The rear of our machine's roof needs a cross-wise housing for the stop buttons and key switch, which also carries the camera mast. Your piece is its top and sides. Upright panels, welded in flush with its edges, will close it front and rear.

Origin: slew axis, top of the roof plate, x forward, y left. The roof plate is 958 mm wide and 12.7 mm thick, with M6 threads in both edges at x -430 and -362, mid-thickness. The next hood begins at x -339 and its top is at z 238; yours should be level with it. The roof's side edges end at x -461.

The mast is a 101.6 mm square tube, welded on at x -396, y -375. With its camera it weighs 6 kg, and a lead comes down inside it. The switches need 90 mm of depth behind the rear panel. Rain and falling debris are normal. Two a year.

Top and sides are one strip of 2.28 mm DC01, laser-cut and bent twice, so there is no seam on top for rain to enter. At two a year it needs only standard bending tools.

The inside is 960 mm wide, which gives 1 mm of play a side over the roof plate. An inside of 958 mm, exactly as wide as the plate, would leave no play for paint or bending error, and with the upright panels welded in the sides can't spring apart to go over the plate. The panels' designer is asked to make them 960 mm wide too, 2 mm more than the plate; thin washers behind the sides fill the gap at the screws. The sides hang 6 mm below the plate's underside, so water drips off outside the joint. Two 6.6 mm holes a side meet the threads in the plate's edges, and the screws can be reached from outside.

The hood runs from x -452 to -340, 112 mm. That gives the switches their depth. It also puts the two upright panels only 3 mm outside the mast's front and rear faces. The mast's load then goes almost straight down into them and hardly bends the thin top.

A 40 mm hole under the mast passes the camera's lead.

CAD program (build123d, mm):

```python
"""Rear hood. Here z counts from the floor: the top of the roof plate, the brief's z 0, is at z 1262."""

import math
from collections import namedtuple
from build123d import *

Eye = namedtuple("Eye", "x y r")  # an outline runs round this centre
X = Vector(1, 0, 0)
Y = Vector(0, 1, 0)
SHEET = 2.28
T13 = 12.7
CLEAR = {4: 4.5, 5: 5.5, 6: 6.6, 8: 9, 10: 11, 12: 13.5, 16: 17.5, 20: 22}
ROOF = 1262
EAVES = ROOF - T13
ROOF_Y = 479
ROOF_PLAY = 1  # on each side of the roof plate, for paint and bending error
HOOD_TOP = 1500
REAR_HOOD_X, REAR_HOOD_SCREW_X = (-452, -340), (-430, -362)
MAST_AT = (-396, -375)


def turn(point, degrees):
    a = math.radians(degrees)
    return (point[0] * math.cos(a) - point[1] * math.sin(a), point[0] * math.sin(a) + point[1] * math.cos(a))


def bearing_to(a, b):
    return math.degrees(math.atan2(b[1] - a[1], b[0] - a[0]))


def facing(point, way):
    """A place whose z points along way."""
    return Plane(origin=point, x_dir=Y if abs(way.X) > 0.5 else X, z_dir=way).location


def on_top(points, z):
    return [Pos(x, y, z) for x, y in points]


def beside(points, y):
    """Places at (x, z) on the plane y, looking away from the middle."""
    return [facing((x, y, z), Y if y > 0 else -Y) for x, z in points]


def both_sides(points, y):
    return beside(points, -y) + beside(points, y)


def outline(*corners):
    """A face, anticlockwise through corners (x, y), rounded corners (x, y, radius) and Eyes."""
    lines = []
    for a, b in zip(corners, corners[1:] + corners[:1]):
        ra, rb = (c.r if isinstance(c, Eye) else 0 for c in (a, b))
        angle = bearing_to(a, b) - math.degrees(math.asin((rb - ra) / math.dist(a[:2], b[:2])))
        out = Vector(turn((0, -1), angle))
        lines.append([Vector(a[:2]) + out * ra, Vector(b[:2]) + out * rb, Vector(turn((1, 0), angle))])
    arcs = []
    for corner, before, after in zip(corners, lines[-1:] + lines, lines):
        if len(corner) == 3:
            if not isinstance(corner, Eye):
                back = corner[2] * math.tan(math.radians(before[2].get_angle(after[2])) / 2)
                before[1], after[0] = before[1] - before[2] * back, after[0] + after[2] * back
            arcs.append(Edge.make_tangent_arc(before[1], before[2], after[0]))
    face = Face(Wire.combine(arcs + [Edge.make_line(a, b) for a, b, _ in lines if (b - a).length > 1e-6])[0])
    return face if face.normal_at().Z > 0 else -face


def folded(points, thick):
    """The section of a bent sheet: one face runs through points (x, y, inner radius), the metal lies to their left."""
    ways = [bearing_to(a, b) for a, b in zip(points, points[1:])]
    face, back = [], []
    for p, before, after in zip(points, ways[:1] + ways, ways + ways[-1:]):
        bend = (after - before + 180) % 360 - 180
        dx, dy = turn((0, thick / math.cos(math.radians(bend / 2))), before + bend / 2)
        face.append((p[0], p[1], *[r + thick * (bend > 0) for r in p[2:]]))
        back.append((p[0] + dx, p[1] + dy, *[r + thick * (bend < 0) for r in p[2:]]))
    return outline(*face, *back[::-1])


def drill(d, depth, places):
    with Locations(*places):
        Cylinder(d / 2, depth, align=(Align.CENTER, Align.CENTER, Align.MAX), mode=Mode.SUBTRACT)


REAR_HOOD_SCREWS = [(x, ROOF - T13 / 2) for x in REAR_HOOD_SCREW_X]

y = ROOF_Y + ROOF_PLAY + SHEET
with BuildPart() as hood:
    extrude(Plane.YZ.offset(REAR_HOOD_X[0]) * folded(((y, EAVES - 6), (y, HOOD_TOP, 4), (-y, HOOD_TOP, 4), (-y, EAVES - 6)), SHEET), amount=REAR_HOOD_X[1] - REAR_HOOD_X[0])
    drill(CLEAR[6], SHEET, both_sides(REAR_HOOD_SCREWS, y))
    drill(40, SHEET, on_top([MAST_AT], HOOD_TOP))

result = hood.part
```
